- Joins a robot's turning column to the case of its base reducer, and gives a fixed dust wiper a surface to run on.
- Datum: the reducer's flange face, z = 0, z up, on the vertical axis.
- Reducer case: flange Ø250 below z 0, spigot Ø200 rising 22; fourteen M10 threads on Ø233.
- Column: flat face at z 34, the floor of a Ø324 recess 5 deep. Six M12 come down on Ø280 at 15°, 117°, 134°, 220°, 280° and 328°, each inside a small O-ring let into that face; two Ø12 pins on Ø284, at 177° into a hole and at 357° into a slot that points at it.
- Wiper: 2 mm rubber at z -39, stretched on a diameter near 324.
- Fixed base around and below: wall radius 164.5, floor at z -55, with one rib up to z -51.
- Peak torque 2900 N m, with tilting up to 5300 N m: 4600 from the shoulder drive's peak and some 700 from the arm's load, 200 mm off the axis.
- Grease inside, dust and spray outside.
- 300 needed yearly.

The ring turns with the arm, so it is aluminium A356. Sand casting suits 300 a year, and all fits are machined afterwards.

A 16 mm web lies on the reducer's flange, centred by the Ø200 spigot. Outside it a thick rim rises to the column's face. Its six M12 threads are 23 deep, about twice their diameter, because they hold in aluminium. At 40 kN each and friction 0.1, the screws carry 6 x 40 x 0.1 x 0.14 = 3.4 kN m, more than the peak torque. The screws are unevenly spaced and resist tilting least along the 45° line, where their squared cosines add up to 2.2, against 3 for an even ring. Tilting thus takes at most 5.3 / (2.2 x 0.14) = 17 kN of a screw's 40, so the face stays shut. The two pins carry no torque; they clock the column and place it closer than its recess, which has 0.2 mm play.

Below the web a skirt, tapering from 9 to 7 mm, hangs round the reducer to z -49. It gives the wiper its Ø323.8 running surface and ends 6 mm above the base's floor and 2 mm above its rib. An O-ring groove in the top face keeps the grease in. The M12 holes lie inside it and go right through, so the column's small O-rings seal them; thread locker, and liquid gasket on the reducer's flange, close the way past the M10 screws. Ø6 holes under the M12 threads take the screws that hold the casting on the mill.

CAD program (FreeCAD, mm):

```python
"""Adapter ring. Here z counts up from the robot's floor: the reducer's flange face, the brief's z = 0, lies at z = 185."""

import FreeCAD as App
import Part
from FreeCAD import Vector
import math

FLIP = App.Rotation(Vector(1, 0, 0), 180)
PITCH = {3: 0.5, 4: 0.7, 5: 0.8, 6: 1, 8: 1.25, 10: 1.5, 12: 1.75}
CLEARANCE = {3: 3.4, 4: 4.5, 5: 5.5, 6: 6.6, 8: 9, 10: 11, 12: 13.5}  # ISO 273
POINT = math.tan(math.radians(20))  # height of a 140 degree drill point per mm of radius
WIDE_PLAY = 0.2
CORD, GROOVE_W, GROOVE_H = 2, 2.7, 1.5  # O-rings and their face grooves
DOWELS = {4: 10, 6: 16, 8: 24, 12: 28}  # ISO 2338, diameter and length: each stands half in either piece


class Holes:
    """Like holes in one face. Each place lies at a mouth, with z out of the metal."""

    def __init__(self, places, d, depth, pitch=0, blind=False, runout=3):
        self.places = places
        self.d = d
        self.depth = depth
        self.pitch = pitch  # of a tapped hole, whose d is the major diameter
        self.blind = blind
        self.runout = runout  # pitches that a blind hole is drilled past its thread

    @property
    def drilled(self):
        return self.depth + self.runout * self.pitch * self.blind


def polar(r, angle):
    return r * math.cos(math.radians(angle)), r * math.sin(math.radians(angle))


def spaced(count, start=0):
    return [start + 360 * k / count for k in range(count)]


def ring(face, r, angles):
    return [face * App.Placement(Vector(*polar(r, a), 0), App.Rotation()) for a in angles]


def up(z):
    return App.Placement(Vector(0, 0, z), App.Rotation())


def down(z):
    return App.Placement(Vector(0, 0, z), FLIP)


def tapped(places, m, depth):
    return Holes(places, m, depth, PITCH[m], True)


def clear(places, m, depth):
    return Holes(places, CLEARANCE[m], depth)


def dowelled(places, d):
    return Holes(places, d, DOWELS[d] / 2 + 1, blind=True)


def spin(points):
    """Revolves a section (r, z) about the z axis."""
    corners = [Vector(r, 0, z) for r, z in points]
    face = Part.Face(Part.makePolygon(corners + corners[:1]))
    solid = face.revolve(Vector(0, 0, 0), Vector(0, 0, 1), 360)
    if solid.Volume < 0:
        solid.reverse()
    return solid


def bore(body, at, d, depth, lead=0.0):
    """A round recess under a face, with a lead-in chamfer."""
    mouth = [(d / 2, -lead), (d / 2 + lead, 0), (d / 2 + lead, 0.01)] if lead else [(d / 2, 0.01)]
    tool = spin([(0, -depth), (d / 2, -depth), *mouth, (0, 0.01)])
    return body.cut(tool.transformed(at.toMatrix()))


def face_groove(body, at, d):
    """For an O-ring of bore d."""
    r = (d + CORD - GROOVE_W) / 2
    tool = spin([(r, 0), (r, -GROOVE_H), (r + GROOVE_W, -GROOVE_H), (r + GROOVE_W, 0)])
    return body.cut(tool.transformed(at.toMatrix()))


def drill(body, *patterns):
    for holes in patterns:
        r, core = holes.d / 2, round(holes.d - holes.pitch, 2) / 2
        pilot = [(core, -holes.depth), (core, -holes.drilled)] if holes.blind and holes.pitch else []
        section = [(0, 0.01), (r, 0.01), (r, -holes.depth), *pilot, (0, -holes.drilled - core * POINT * holes.blind)]
        tool = spin(section)
        body = body.cut([tool.transformed(place.toMatrix()) for place in holes.places])
    return body


# Cycloidal reducer: z = 0 on the case's seat, the output face toward +z
J1_SPIGOT, J1_FACE_Z, J1_BOLT_R, J1_BOLTS = 200, 51, 116.5, spaced(14)
J1_SEAT_Z = 134
J1_CASE_Z = J1_SEAT_Z + J1_FACE_Z
RING_D, RING_SKIRT_Z, RING_Z, RING_WALL, RING_WEB_Z, RING_WEB_R, RING_SEAT, RING_SEAL = 324, 136, 219, 7, 201, 127, 3, 313
DECK_SCREW_R = 140
DECK_SCREWS = [15, 117, 134, 220, 280, 328]
RING_HOLES = clear(ring(up(RING_WEB_Z), J1_BOLT_R, J1_BOLTS), 10, RING_WEB_Z - J1_CASE_Z)
RING_TAPS = tapped(ring(up(RING_Z), DECK_SCREW_R, DECK_SCREWS), 12, 23)
RING_WAYS = Holes(RING_TAPS.places, 6, RING_Z - J1_CASE_Z + RING_SEAT)  # hold the casting on the mill
RING_DOWEL_R, RING_DOWEL_ANGLES = 142, (177, 357)  # in two of the gaps between the screws
RING_DOWELS = dowelled(ring(up(RING_Z), RING_DOWEL_R, RING_DOWEL_ANGLES), 12)


def ring_section():
    r, hole, under, over = (RING_D - WIDE_PLAY) / 2, J1_SPIGOT / 2, J1_CASE_Z - RING_SEAT, RING_WEB_Z + RING_SEAT
    return [(r, RING_SKIRT_Z), (r, RING_Z), (RING_WEB_R + 2, RING_Z), (RING_WEB_R + 1, over),
            (hole, over), (hole, under), (r - RING_WALL - 2, under), (r - RING_WALL, RING_SKIRT_Z)]


part = spin(ring_section())
for face in (up(RING_WEB_Z), down(J1_CASE_Z)):
    part = bore(part, face * up(RING_SEAT), 2 * RING_WEB_R, RING_SEAT)
part = bore(part, down(J1_CASE_Z), J1_SPIGOT, 1, 0.5)
part = face_groove(part, up(RING_Z), RING_SEAL)
part = drill(part, RING_HOLES, RING_TAPS, RING_WAYS, RING_DOWELS)

result = part
Part.show(result)
```
